- Job: stop a hinge pin in a welding positioner from creeping out or turning.
- The pin's end lies flush with the steel plate around it. Pins are 50 or 80 mm across, and one part should suit both.
- Datum: the pin's axis. The pin has M6 threads 14 mm either side of it. The plate has one M6 thread 58 mm away, square to that line.
- In the 80 mm pins a grease fitting with a 9 mm hexagon sits 20 mm from the axis, toward the plate's thread.
- Shoulders elsewhere take the side loads. Allow 300 N along the pin.
- Hoses move past, so no screw head may stand proud.
- 160 a year, in dust and some oil.

One flat piece bridges pin and plate, and three screws stop both movements. I cut it by laser from S235, countersink the three screw holes on a drill press, tumble it to take off the burrs, and zinc-plate it.

The outline is a taper: 28 mm radius round the pin's axis and 14 mm round the plate's screw. This puts metal round each screw and has no sharp corners for hoses.

The plate's single screw sets the thickness. A push of 300 N at 58 mm makes 17.4 N m there. Beside the countersink, 15.4 mm of width is left: 17,400 / (15.4 × 6² / 6) = 188 MPa, below the yield of 235 MPa. So it is 6 mm thick. The M6 heads sink 3.4 mm deep, which leaves 2.6 mm under them.

A 12 mm hole clears the grease fitting's hexagon. The piece for 50 mm pins keeps that hole too, so only one kind is stocked.

The model, in build123d:

```python
"""Keeper."""

import math
from functools import cache
from build123d import *

CLEAR = {3: 3.4, 4: 4.5, 6: 6.6, 8: 9, 10: 11, 12: 13.5, 16: 17.5}  # ISO 273 medium
SUNK_HEAD = 2.24  # ISO 10642: head over thread
KEEPER_AT = 58
KEEPER_PAIR = 14
KEEPER_T = 6
GREASE_AT = 20
NIPPLE_HOLE = 12


def filled(edges):
    face = Face(Wire(edges))
    return face if face.normal_at().Z > 0 else -face


def belt(*wheels):
    """The face inside a belt laid counter-clockwise round (x, y, r). r = 0 is a corner; at a negative r the belt runs inside the wheel."""
    runs = []
    for a, b in zip(wheels, wheels[1:] + wheels[:1]):
        span = Vector(b[0] - a[0], b[1] - a[1])
        out = span.normalized().rotate(Axis.Z, -math.degrees(math.acos((a[2] - b[2]) / span.length)))
        runs.append(Edge.make_line(Vector(a[:2]) + out * a[2], Vector(b[:2]) + out * b[2]))
    turns = [Edge.make_tangent_arc(come @ 1, come % 1, go @ 0) for come, go in zip(runs, runs[1:] + runs[:1]) if (come @ 1 - go @ 0).length > 1e-6]
    return filled(runs + turns)


def sunk(size):
    """Sizes of a countersunk hole for ISO 10642."""
    return dict(radius=CLEAR[size] / 2, counter_sink_radius=SUNK_HEAD * size / 2, counter_sink_angle=90)


def on(points, z):
    return [(x, y, z) for x, y in points]


PIN_PAIR = [(0, -KEEPER_PAIR), (0, KEEPER_PAIR)]
KEEPER_SCREWS = PIN_PAIR + [(KEEPER_AT, 0)]


@cache
def make_keeper():
    with BuildPart() as keeper:
        extrude(belt((0, 0, 28), (KEEPER_AT, 0, 14)), KEEPER_T)
        with Locations(*on(KEEPER_SCREWS, KEEPER_T)):
            CounterSinkHole(**sunk(6))
        with Locations((GREASE_AT, 0)):
            Hole(NIPPLE_HOLE / 2)
    return keeper.part


result = make_keeper()
```
